- Carries the thumb latch under a pool robot's lid. The latch turns 6 degrees to open.
- Datum: axis of the latch's 4 mm pin; X forward, Z up, Y from the middle.
- The pin is stainless steel, 16 mm long and grooved over half its length.
- The lid offers two bosses with faces at X −10, Y ±35, Z −20, for 3.5 mm screws from below.
- The latch is of acetal and has a web 4 mm thick. Its arm, X 0.6 to 8 when shut, hangs down past this part and swings forward.
- A compression spring, 8 mm outside and 6.6 inside, stands at X −11 from Z −20 to 3 and pushes the latch up.
- A thumb may press with 50 N at X −14. The latch must stop at both ends of its travel.
- The robot's deck lies at Z −32.
- Splashed and submerged, never greased; 30,000 a year.

This part has four jobs: hold the pin, seat the spring, stop the latch and screw to the lid. One acetal moulding does them all. Acetal on acetal is apt to squeak and wear, but the latch turns on the steel pin and only brushes this part, slowly and over 6 degrees, so the pair will do.

The base is a 3 mm plate that lies against the bosses at Z −20, well above the deck. Two ears, 3.6 mm thick at the root, stand 4.6 mm apart, so the web has 0.3 mm of play on each side. The pin is pressed through them, and its grooved half grips in one. One slide in the mould draws its hole.

The arm passes through a slot in the plate, and the slot's ends are the stops. At the plate's underside, 23 mm below the pin, 6 degrees is 23 × tan 6 = 2.4 mm, so the slot is that much longer than the arm.

A hard thumb gives 50 × 14 = 700 N mm, or 700/23 = 30 N at the lower edge of the slot's end. The tilted arm meets that edge over 4 mm, about 8 N/mm, so it may bed in a little. A tapered stud, 4.2 mm across at its foot, stands in the spring with 1.2 mm to spare all round: it keeps the spring from walking off, but does not centre it closely.

The part in CadQuery (millimetres):

```python
"""Latch holder, drawn in the robot's frame: the pin's axis, the brief's datum, lies at X 294, Z 223."""

import math
import cadquery as cq

SCREW = 3.5


def tan(degrees):
    return math.tan(math.radians(degrees))


LATCH_PIVOT, LATCH_SPRING_X, LATCH_SWING = (294, 223), 283, 6
HOLDER_SCREWS, HOLDER_Z = [(284, 35), (284, -35)], 203
HINGE_PIN = 4
LATCH_WEB = 4
HOLDER_T = 3
HOOK_X = (LATCH_PIVOT[0] + 0.6, LATCH_PIVOT[0] + 8)  # the arm that reaches through the holder and the deck


def make_latch_holder():
    (px, pz), (rear, front), low = LATCH_PIVOT, HOOK_X, HOLDER_Z - HOLDER_T
    free, gap = (pz - low) * tan(LATCH_SWING) + 0.05, LATCH_WEB / 2 + 0.3

    plate = (
        cq.Workplane("XY", origin=(0, 0, low))
        .polyline([(277.5, 41), (292, 41), (309.5, 10), (309.5, -10), (292, -41), (277.5, -41)])
        .close()
        .extrude(HOLDER_T)
        .edges("|Z and (>Y or <Y)")
        .fillet(5)
        .edges("|Z and >X")
        .fillet(3)
    )

    # hinge cheeks, thinner toward the top
    draft = (pz + 6 - low) * tan(0.6)
    section = (
        cq.Workplane("YZ", origin=(px - 20, 0, 0))
        .polyline([(gap, low), (gap + 3.6, low), (gap + 3.6 - draft, pz + 6), (gap + draft, pz + 6)])
        .close()
        .extrude(40)
    )
    cheek = (
        cq.Workplane("XZ")
        .polyline([(px - 6.5, low + 1), (px + 8, low + 1), (px + 4.3, pz + 4.3), (px - 4.3, pz + 4.3)])
        .close()
        .extrude(20, both=True)
        .edges("|Y and >Z")
        .fillet(4)
        .intersect(section)
    )

    # spring post
    height = HOLDER_Z + 5 - (low + 1)
    post = (
        cq.Workplane("XZ", origin=(LATCH_SPRING_X, 0, low + 1))
        .polyline([(0, 0), (2.2, 0), (2.2 - height * tan(3), height), (0, height)])
        .close()
        .revolve(360, (0, 0), (0, 1))
    )

    slot = cq.Workplane("XY", origin=(rear, -gap, low - 1)).box(
        front + free - rear, 2 * gap, HOLDER_T + 2, centered=False
    )  # its ends stop the latch
    pin = cq.Workplane("XZ").center(px, pz).circle(HINGE_PIN / 2).extrude(9, both=True)
    screws = (
        cq.Workplane("XY", origin=(0, 0, low - 1))
        .pushPoints(HOLDER_SCREWS)
        .circle((SCREW + 0.4) / 2)
        .extrude(HOLDER_T + 2)
    )

    return plate.union(cheek).union(cheek.mirror("XZ")).union(post).cut(slot).cut(pin).cut(screws)


result = make_latch_holder()
```
